Two battery packs are strapped up against the underside of a tray on a drone. This part lies between them, so that the strap stays tight and the packs do not rattle.

Requirements:
- The packs lie side by side, 70 mm wide in all and 135 mm long.
- The gap between packs and tray is 2 mm with the strap closed.
- The front 9 mm of the packs is held in a pocket. A lip stands 1.5 mm behind their rear ends.
- The strap pulls the packs up about 22 mm from their rear ends.
- Four M3 cap screws, with 5.5 mm heads, hold the tray. They go in from below after the part is on, through 6.4 mm holes in the tray's underside. The holes are 33 mm to each side of the middle, 10 and 94 mm behind the packs' front ends.
- The tray's underside has four windows, 23 mm wide and 36 mm long. They lie 4 to 27 mm to each side of the middle, and begin 14 and 56 mm behind the packs' front ends.
- The part stays on the tray when packs are changed, and must not catch on them as they swing in from below.
- Dry outdoor use, with constant vibration.
- 40 a year.

The gap is 2 mm, so the pad must be thicker than that when free. At 3 mm the packs squeeze it by a third. That keeps tension in the strap and leaves some spring if the packs vary in height.

Foam does this and also damps vibration. The pad is flat, cut by laser from sheet and bonded to the tray. It spans the tray's windows, so only about three fifths of its face is bonded and squeezed.

It measures 66 x 120 mm. The width stops 2 mm short of the packs' outer edges at each side. In length it begins 11 mm behind their front ends, clear of the pocket, and stops 4 mm before their rear ends, clear of the lip. The pad therefore lies under the strap's pull as well. Corners of 4 mm radius or more are less likely to peel when packs rub past them.

The outline leaves the tray's screws free. A plain rectangle with 4 mm corners would cover half of each rear hole, and lap the front holes by 0.8 mm. The front corners therefore have 8 mm radius. Each long edge has a bay at the rear hole, centred 83 mm behind the pad's front edge, 4 mm deep and 15.3 mm wide at its rounded mouth. The pad clears all four holes by at least 0.8 mm. The bays have sloping sides and rounded corners, because plain round cut-outs would leave sharp points for the packs to peel.

The model, in build123d:

```python
"""Battery pad."""

import math
from build123d import *

PACK = (35, 135, 40)
PAD_L, PAD_T = 120, 3  # foam, which the packs squeeze by a third
HOLE_Y = 83 - PAD_L / 2  # the tray's rear screw holes lie on the pad's long edges
Z = Vector(0, 0, 1)


def outline(points, plane=Plane.XY):
    """A closed outline through (u, v) or (u, v, corner radius)."""
    corners = []
    for k, p in enumerate(points):
        here, radius = Vector(*p[:2]), p[2] if len(p) > 2 else 0
        a, b = ((Vector(*points[j % len(points)][:2]) - here).normalized() for j in (k - 1, k + 1))
        half = math.radians(a.get_angle(b)) / 2
        run = radius / math.tan(half)
        corners.append((here + a * run, here + (a + b).normalized() * (radius / math.sin(half) - radius),
                        here + b * run) if radius else (here,))
    edges = []
    for corner, following in zip(corners, corners[1:] + corners[:1]):
        if len(corner) == 3:
            edges.append(Edge.make_three_point_arc(*corner))
        edges.append(Edge.make_line(corner[-1], following[0]))
    return plane * Face(Wire(edges))


def both_sides(half):
    """The points of one side, followed by their mirror images."""
    return [*half, *((-p[0], *p[1:]) for p in reversed(half))]


side = PACK[0] - 2
half = [(side, -PAD_L / 2, 8),  # clears the tray's front screw hole
        # the bay at the rear screw hole
        (side, HOLE_Y - 6, 4), (side - 4, HOLE_Y - 2, 4), (side - 4, HOLE_Y + 2, 4), (side, HOLE_Y + 6, 4),
        (side, PAD_L / 2, 4)]

with BuildPart() as pad:
    extrude(outline(both_sides(half)), PAD_T, dir=Z)

result = pad.part
```
